In our robot's wrist a gear case hangs on its own bearing, and the joint between it and the tilting housing is left open on purpose. The gap comes out anywhere from 0.7 to 1.3 mm. Fill it, so that tightening the joint doesn't pull the bearing out of line.

Take the middle of the housing's 62 mm bore as datum. The case's face runs from y −39 to 87. It is ±43 mm high at y 54, tapering to ±41.3 mm at y −39; beyond y 54 it is ±55.3 mm, widening to ±56 mm at y 87. Four M6 screws cross the gap at y −20, z ±33 and y 64, z ±47, and two 6 mm pins at y 36, z ±31. A reducer's input passes through the bore. At y 87 a gasketed cover lies across both parts, so nothing may stand out there.

The joint carries tool load and keeps grease in, and the wrist gets splashed. The filler goes in from the side before pins and screws. One for each of 1,200 wrists a year.

The gap differs in every wrist, so one fixed thickness can't work, and a stack of thin foils would be springy and leak. I use a single plate, laser-cut to shape and ground on both faces to the gap measured in that wrist; 1 mm, as drawn, is the middle of the range. The blanks are cut from 1.5 mm sheet, so that there is something to grind off even for a gap of 1.3 mm.

The steel is 430. It resists splashes without a coating, which grinding would remove anyway, and it is magnetic, so a magnetic chuck can hold so thin a plate.

The outline follows the case's face 0.3 to 2 mm inside its edges, so nearly the whole joint bears. Towards the cover it stops 0.7 mm short, at y 86.3. Its holes let it slip 0.5 mm, so an edge only 0.2 mm short could stand out by 0.3 mm and lift the gasket; this one stays at least 0.2 mm below it. The middle has the same 62 mm opening as the housing. Six 7 mm holes pass the screws and pins with play, since the shim only sets distance and doesn't locate anything. Flange sealant makes the faces grease-tight.

The part in build123d (millimetres):

```python
"""Gear case shim, lying flat: x and y here are the wrist's y and z, from the middle of the 62 mm bore."""

import math
from collections import namedtuple
from build123d import *

Bore = namedtuple("Bore", "way level d height cored at fit frame ring", defaults=(0, (0, 0), False, None, False))
Holes = namedtuple("Holes", "way level spots d depth kind sink frame fine", defaults=("plain", None, None, None))


def polar(radius, angle, centre=(0, 0)):
    return centre[0] + radius * math.cos(math.radians(angle)), centre[1] + radius * math.sin(math.radians(angle))


def grid(us, vs):
    return [(u, v) for u in us for v in vs]


def spot(way, level, u=0, v=0):
    return Vector({"X": (level, u, v), "Y": (u, level, v), "Z": (u, v, level)}[way[-1]])


def normal(way):
    return spot(way, -1 if way[0] == "-" else 1)


def seat(way, level, u=0, v=0):
    """A place on a face, with its z pointing out of it."""
    return Plane(spot(way, level, u, v), spot(way, 0, 1), normal(way)).location


LEAD_IN = 0.5
SHEET = 3.04
PITCH = {4: 0.7, 5: 0.8, 6: 1, 8: 1.25, 10: 1.5, 12: 1.75, 16: 2}
RAMP, RING_LEAD_IN = 30, 1  # a lead-in for a lip or an O-ring slopes so many degrees
GEAR_CASE_DOWELS = grid([36], (-31, 31))


def pitch_of(holes):
    return holes.fine or PITCH[holes.d]


BARREL_BORE = 62
CASE_Y = 54
CASE_FACE = 87
CASE_SHIM_THICKNESS = 1  # ground to the gap that is measured in each wrist, 0.7 to 1.3
GEAR_CASE_SPOTS = grid([-20], (-33, 33)) + grid([64], (-47, 47))


def bends(corners):
    """For each corner (u, v, radius) of an outline: its point, radius, bisector, half angle and its two sides."""
    points = [Vector(*c[:2]) for c in corners]
    for k, (p, c) in enumerate(zip(points, corners)):
        a, b = (points[k - 1] - p).normalized(), (points[(k + 1) % len(points)] - p).normalized()
        yield p, c[2] if len(c) > 2 else 0, (a + b).normalized(), math.radians(a.get_angle(b)) / 2, a, b


def arcs(corners):
    """Start, middle and end of the arc at each corner."""
    return [(p + a * r / math.tan(half), p + mid * (r / math.sin(half) - r), p + b * r / math.tan(half))
        for p, r, mid, half, a, b in bends(corners)]


def inset(corners, by):
    """The outline that lies so far inside another."""
    sense = sum(p[0] * q[1] - p[1] * q[0] for p, q in zip(corners, corners[1:] + corners[:1]))
    inner = []
    for p, r, mid, half, a, b in bends(corners):
        shift = by if b.cross(a).Z * sense > 0 else -by
        q = p + mid * shift / math.sin(half)
        inner.append((q.X, q.Y, max(r - shift, 1) if r else 0))
    return inner


def outline(axis, level, corners, frame=Location()):
    """A sketch with rounded corners, square to an axis."""
    turns = [[spot(axis, level, p.X, p.Y) for p in arc] for arc in arcs(corners)]
    edges = []
    for (start, middle, end), following in zip(turns, turns[1:] + turns[:1]):
        if (end - start).length > 1e-4:
            edges.append(Edge.make_three_point_arc(start, middle, end))
        if (following[0] - end).length > 1e-4:
            edges.append(Edge.make_line(end, following[0]))
    return frame * Face(Wire(edges))


def prism(axis, start, end, corners, mode=Mode.ADD, frame=Location()):
    extrude(outline(axis, start, corners, frame), end - start, dir=Plane(frame * seat(axis, 0)).z_dir, mode=mode)


def spun(axis, profile, at=(0, 0), mode=Mode.ADD, frame=Location()):
    """Revolves a half section of (radius, level[, corner radius]) about an axis through at."""
    place = frame * seat(axis, 0, *at)
    revolve(outline("Y", 0, profile, place), Axis(place), mode=mode)


def mouths(holes, above=0):
    return [(holes.frame or Location()) * seat(holes.way, holes.level, *at) * Pos(0, 0, above) for at in holes.spots]


def hole_section(holes):
    r, top = holes.d / 2, holes.sink[1] + 0.5 if holes.sink else 0.5
    section = [(0, top), (holes.sink[0] / 2, top), (holes.sink[0] / 2, 0), (r, 0)] if holes.sink else [(0, top), (r, top)]
    if holes.kind != "tapped":
        return section + [(r, -holes.depth - 0.5), (0, -holes.depth - 0.5)]
    pitch = pitch_of(holes)
    core, floor = round(holes.d - pitch + 0.01, 1) / 2, -holes.depth - 2 * pitch
    return section + [(r, -holes.depth), (core, -holes.depth), (core, floor), (0, floor)]


def lead_in(size, room=math.inf):
    """Across and along the axis: the usual chamfer, or a ramp if it is larger."""
    size = LEAD_IN if size is None else size
    across = min(size, room)
    return across, across / math.tan(math.radians(RAMP if size > LEAD_IN else 45))


def machine(cuts):
    """Takes the bores, faces and holes out of the piece that is being built."""
    for cut in cuts:
        frame, rise = cut.frame or Location(), -1 if cut.way[0] == "-" else 1
        if isinstance(cut, Holes):
            drill = Solid.revolve(outline("Y", 0, hole_section(cut)), 360, Axis.Z)
            add([place * drill for place in mouths(cut)], mode=Mode.SUBTRACT)
        elif isinstance(cut, Bore):
            r, top = cut.d / 2, cut.height + 0.2
            wider, deep = lead_in(RING_LEAD_IN if cut.ring else None)
            mouth = [(r, cut.height - deep), (r + wider * (1 + 0.2 / deep), top)] if cut.fit else [(r, top)]
            spun("Z", [(0, 0), (r, 0), *mouth, (0, top)], mode=Mode.SUBTRACT, frame=frame * seat(cut.way, cut.level, *cut.at))
        else:
            swept = inset(cut.path, -cut.width / 2) if len(cut.path) > 2 else slot(*cut.path, cut.width)
            prism(cut.way[1], cut.level, cut.level + rise * (cut.height + 1), swept, Mode.SUBTRACT, frame)


def slot(start, end, width):
    """Corners of a slot with round ends about two centres."""
    heading = math.degrees(math.atan2(end[1] - start[1], end[0] - start[0]))
    return [(*polar(width / math.sqrt(2), heading + turn, at), width / 2)
        for at, turn in ((end, -45), (end, 45), (start, 135), (start, 225))]


Flat = namedtuple("Flat", "corners holes windows thickness", defaults=((), SHEET))
# The holes let it slip 0.5, and even then it stays clear of the cover's gasket
CASE_SHIM_SIDE = [(CASE_FACE - 0.7, 55, 1), (CASE_Y + 1, 55, 1), (CASE_Y + 1, 41, 1), (-38, 41, 2)]
CASE_SHIM = Flat(CASE_SHIM_SIDE + [(y, -z, r) for y, z, r in reversed(CASE_SHIM_SIDE)],
    [(BARREL_BORE, [(0, 0)]), (7, GEAR_CASE_SPOTS + GEAR_CASE_DOWELS)], (), CASE_SHIM_THICKNESS)
flat = CASE_SHIM
cuts = ()

with BuildPart() as plate:
    with BuildSketch():
        add(outline("Z", 0, flat.corners))
        for d, spots in flat.holes:
            with Locations(*spots):
                Circle(d / 2, mode=Mode.SUBTRACT)
        for window in flat.windows:
            add(outline("Z", 0, window), mode=Mode.SUBTRACT)
    extrude(amount=flat.thickness, dir=(0, 0, 1))
    machine(cuts)

result = plate.part
```
